This piece carries the hand's push, up to 200 N, from the handle to a cross axle. Datum: axle centre at rest, front is −y. 12,000 a year.

- The handle's 34 mm collar sits 65.5 mm up; its sleeve enters by a 14.6 mm end, with a 16.2 × 0.6 mm tail beneath.
- The 4 mm axle passes both sides of a 75 mm wide frame, and must float 6.9 mm forward relative to this piece.
- Travel is 40.5 mm down. A fixed 15.2 mm collar on the centre line tops out at 20.8 mm, the frame at 19 mm.
- On the right a lock lever's nose, radius 1.5 mm, waits behind y 10.6. With this piece 20 mm down it must hold from behind, its centre at y 5.4 and 16.4 mm above the axle. It swings in with the piece 5 mm lower.

A bridge over the frame with two legs suits one blank of 2 mm S355, at least 28 mm wide for the seat and cut to a 16 mm strip between seat and eyes, with both legs bent in one stroke so that the axle slots line up, then nickel-plated. With 100 N in each leg, the strip beside the round seat sees 100 × 25.2/10.7 = 236 MPa, below the 355 MPa yield.

The legs stand 77 mm apart inside, 1 mm clear of the frame each side. The 28 mm seat is raised 2 mm by joggles. Without that, the sleeve's tail would strike the fixed collar by 0.4 mm at full travel.

Each leg ends in a 21 mm eye with a level 4.2 mm slot, 1 mm longer at each end than the float. The eye stands out only in front; centred, it would pass the waiting nose by barely 0.1 mm.

The right leg's notch leaves 11 mm of steel, and its sloping upper side gives the nose room to swing in.

CAD program (FreeCAD, mm):

```python
"""Yoke. Origin on the axle, which floats forward and back in a level slot in each leg."""

import FreeCAD as App
import Part
from FreeCAD import Vector
from math import cos, hypot, radians, sin, sqrt, tan

AXLE_Z = 51.5
AXLE_D = 4
PLAY = 0.2  # of pins in punched holes and slots
RIVET_PLAY = 0.1
SLOT_W = AXLE_D + PLAY
CORNER_R = 1
YOKE_T, YOKE_R, YOKE_W, YOKE_X, YOKE_Z = 2, 2, 16, 40.5, 115
SEAT_D, SEAT_RISE, JOGGLE_X, JOGGLE_ANGLE = 28, 2, 17.3, 30
EYE_D, BLEND_R = 21, 6
EYE_Y = (YOKE_W - EYE_D) / 2  # the eye stands out in front only, so that the rear edge is straight for the lock
SEAT_Z = YOKE_Z + SEAT_RISE
SLEEVE_TENON = 14.6
PIN_Z = 31.5
BOW, BOW_RAMP, BOW_R = 8, 15, 8
THROW = BOW - BOW_R * (hypot(BOW, BOW_RAMP) / BOW_RAMP - 1)  # how far the axle moves forward
SPARE_SIDE = 1  # left at each end of the yoke's slots, so that a leaning handle doesn't bind the axle
FLOAT_ENDS = (SPARE_SIDE, -THROW - SPARE_SIDE)
LOCK_Y = 16
LOCK_Z = 58.5
NOSE_L, NOSE_R, NOSE_ANGLE, LOCK_SWING = 15, 1.5, -105, 30
LOCK_STROKE = AXLE_Z - PIN_Z  # how far down the yoke is when the lock holds it
NOTCH_PLAY = 0.8
NOTCH_FLOOR = 9
NOTCH_H = 18
NOTCH_Y = LOCK_Y + NOSE_L * cos(radians(NOSE_ANGLE - LOCK_SWING)) - NOSE_R - NOTCH_PLAY
NOTCH_Z = LOCK_Z + NOSE_L * sin(radians(NOSE_ANGLE - LOCK_SWING)) - NOSE_R + LOCK_STROKE


def mirrored(corners):
    """The same corners on the other side of x = 0, in the order that closes the outline."""
    return [(-x, *rest) for x, *rest in reversed(corners)]


def fillet_at(shape, r, middle):
    """The shape with the edge that has its middle at the given point rounded to r."""
    edges = [e for e in shape.Edges if e.CenterOfMass.distanceToPoint(middle) < 1e-4]
    return shape.makeFillet(r, edges)


def yoke_leg(x, notched):
    """A leg from x along +X, up to the yoke's bend. The right one has the lock's notch."""
    end, z = YOKE_Z - AXLE_Z - YOKE_R - YOKE_T, NOTCH_Z - AXLE_Z
    neck = sqrt((EYE_D / 2) ** 2 - (YOKE_W / 2 + EYE_Y) ** 2)  # where the front edge meets the eye
    middle = x + YOKE_T / 2
    eye_start, eye_end = Vector(x, -YOKE_W / 2, neck), Vector(x, YOKE_W / 2, 0)
    eye = Part.Arc(eye_start, Vector(x, EYE_Y, -EYE_D / 2), eye_end).toShape()
    sides = Part.makePolygon([eye_end, Vector(x, YOKE_W / 2, end), Vector(x, -YOKE_W / 2, end), eye_start])
    leg = Part.Face(Part.Wire([eye] + sides.Edges)).extrude(Vector(YOKE_T, 0, 0))
    leg = fillet_at(leg, BLEND_R, Vector(middle, -YOKE_W / 2, neck))
    if notched:
        corners = [(YOKE_W / 2, z), (NOTCH_Y, z), (NOTCH_Y, z + NOTCH_FLOOR), (YOKE_W / 2, z + NOTCH_H)]
        points = [Vector(x, *c) for c in corners]
        notch = Part.Face(Part.makePolygon(points + points[:1])).extrude(Vector(YOKE_T, 0, 0))
        notch = fillet_at(notch, CORNER_R, Vector(middle, NOTCH_Y, z))
        notch = fillet_at(notch, 3, Vector(middle, NOTCH_Y, z + NOTCH_FLOOR))
        leg = leg.cut(notch)
    return leg


def yoke_seat(z):
    """The raised seat, out to the joggles, with its top at z."""
    half = JOGGLE_X - YOKE_R / 2
    disc = Part.makeCylinder(SEAT_D / 2, YOKE_T, Vector(0, 0, z - YOKE_T))
    strip = Part.makeBox(2 * half, YOKE_W, YOKE_T, Vector(-half, -YOKE_W / 2, z - YOKE_T))
    plate = disc.fuse(strip).removeSplitter()
    edges = [
        e for e in plate.Edges
        if abs(e.tangentAt(e.FirstParameter).z) > 0.99 and abs(e.CenterOfMass.x) < SEAT_D / 2 - 1
    ]
    return plate.makeFillet(BLEND_R, edges)


top, seat, big = YOKE_Z - AXLE_Z, SEAT_Z - AXLE_Z, YOKE_R + YOKE_T
foot, shift = JOGGLE_X + SEAT_RISE / tan(radians(JOGGLE_ANGLE)), YOKE_T * tan(radians(JOGGLE_ANGLE / 2))
# a corner (x, z, r) is rounded to r
side = [(JOGGLE_X + shift, seat, big), (foot + shift, top, YOKE_R), (YOKE_X, top, big), (YOKE_X, top - 2 * big),
        (YOKE_X - YOKE_T, top - 2 * big), (YOKE_X - YOKE_T, top - YOKE_T, YOKE_R), (foot, top - YOKE_T, big), (JOGGLE_X, seat - YOKE_T, YOKE_R)]
outline = side + mirrored(side)

points = [Vector(c[0], -YOKE_W / 2, c[1]) for c in outline]
yoke = Part.Face(Part.makePolygon(points + points[:1])).extrude(Vector(0, YOKE_W, 0))
for x, z, r in (c for c in outline if len(c) == 3):
    yoke = fillet_at(yoke, r, Vector(x, 0, z))

yoke = yoke.fuse(yoke_seat(seat)).removeSplitter()
yoke = yoke.cut(Part.makeCylinder((SLEEVE_TENON + RIVET_PLAY) / 2, YOKE_T, Vector(0, 0, seat - YOKE_T)))

for x, notched in ((-YOKE_X, False), (YOKE_X - YOKE_T, True)):
    yoke = yoke.fuse(yoke_leg(x, notched)).removeSplitter()

rear, front = FLOAT_ENDS
a, b = Vector(-YOKE_X, rear, -SLOT_W / 2), Vector(-YOKE_X, rear, SLOT_W / 2)
c, d = Vector(-YOKE_X, front, SLOT_W / 2), Vector(-YOKE_X, front, -SLOT_W / 2)
slot = Part.Wire([
    Part.Arc(a, Vector(-YOKE_X, rear + SLOT_W / 2, 0), b).toShape(),
    Part.LineSegment(b, c).toShape(),
    Part.Arc(c, Vector(-YOKE_X, front - SLOT_W / 2, 0), d).toShape(),
    Part.LineSegment(d, a).toShape(),
])
slots = Part.Face(slot).extrude(Vector(2 * YOKE_X, 0, 0))
result = yoke.cut(slots).removeSplitter()
Part.show(result)
```
